- Clamps a diaphragm and its 49 mm plastic backing washer onto a stem, at 20 to 25 Nm. It is also the stem's lower stop.
- Datum: the face against the washer, depths downward.
- Stem thread: 7/16-20, from 0.5 to 15.2 mm deep.
- Housing around it: a 53 mm bore down to a flat step at 6.5 mm, then a 31 mm well with its floor at 18.5 mm.
- The nut must land on the step after 1.5 mm of travel, carrying up to 4.8 kN into aluminium.
- Surroundings: compressed air, no paint.
- Make 2,000 a year.

With only air around it, the nut can be free-cutting steel, zinc plated: turned from bar, tapped, then milled on six flats.

The step lies 6.5 mm down and the travel is 1.5 mm, so the body is 5 mm thick. That is short for a thread under 25 Nm. A 26 mm hub, 8.5 mm long, hangs into the well and brings the thread to 13.5 mm. It clears the well by 2.5 mm all round, and its floor by 3.5 mm after landing.

The hexagon is 44.5 mm across flats, wide enough to back most of the washer and to overlap the step by 6.7 mm at the flats. Its corners are turned down to 49 mm, which clears the 53 mm bore. About 950 mm² lands on the step, so 4.8 kN presses the aluminium with only 5 MPa.

The part in FreeCAD (millimetres):

```python
"""Jam nut. z = 0 is the underside of the hexagon; the face against the washer, the brief's datum, is at z = 5."""

import math
import FreeCAD as App
import Part
from FreeCAD import Vector

STEM_THREAD_D = 11.11  # major diameter, 7/16-20 UNF
JAM_AF, JAM_T, HUB_D, HUB_L = 44.5, 5, 26, 8.5  # clamps washer, diaphragm and gasket at 20 to 25 Nm
DISC_D = 49

disc = Part.makeCylinder(DISC_D / 2, JAM_T)
disc.rotate(Vector(0, 0, 0), Vector(0, 0, 1), 30)  # keeps the seam off the hexagon's corners
hub = Part.makeCylinder(HUB_D / 2, HUB_L, Vector(0, 0, -HUB_L))
bore = Part.makeCylinder(STEM_THREAD_D / 2, HUB_L + JAM_T + 2, Vector(0, 0, -HUB_L - 1))

corner_r = JAM_AF / 2 / math.cos(math.pi / 6)
corners = [
    Vector(corner_r * math.cos(i * math.pi / 3), corner_r * math.sin(i * math.pi / 3), 0)
    for i in range(6)
]
hexagon = Part.Face(Part.makePolygon(corners + corners[:1])).extrude(Vector(0, 0, JAM_T))

nut = hexagon.common(disc).fuse(hub).cut(bore).removeSplitter()

result = nut
Part.show(result)
```
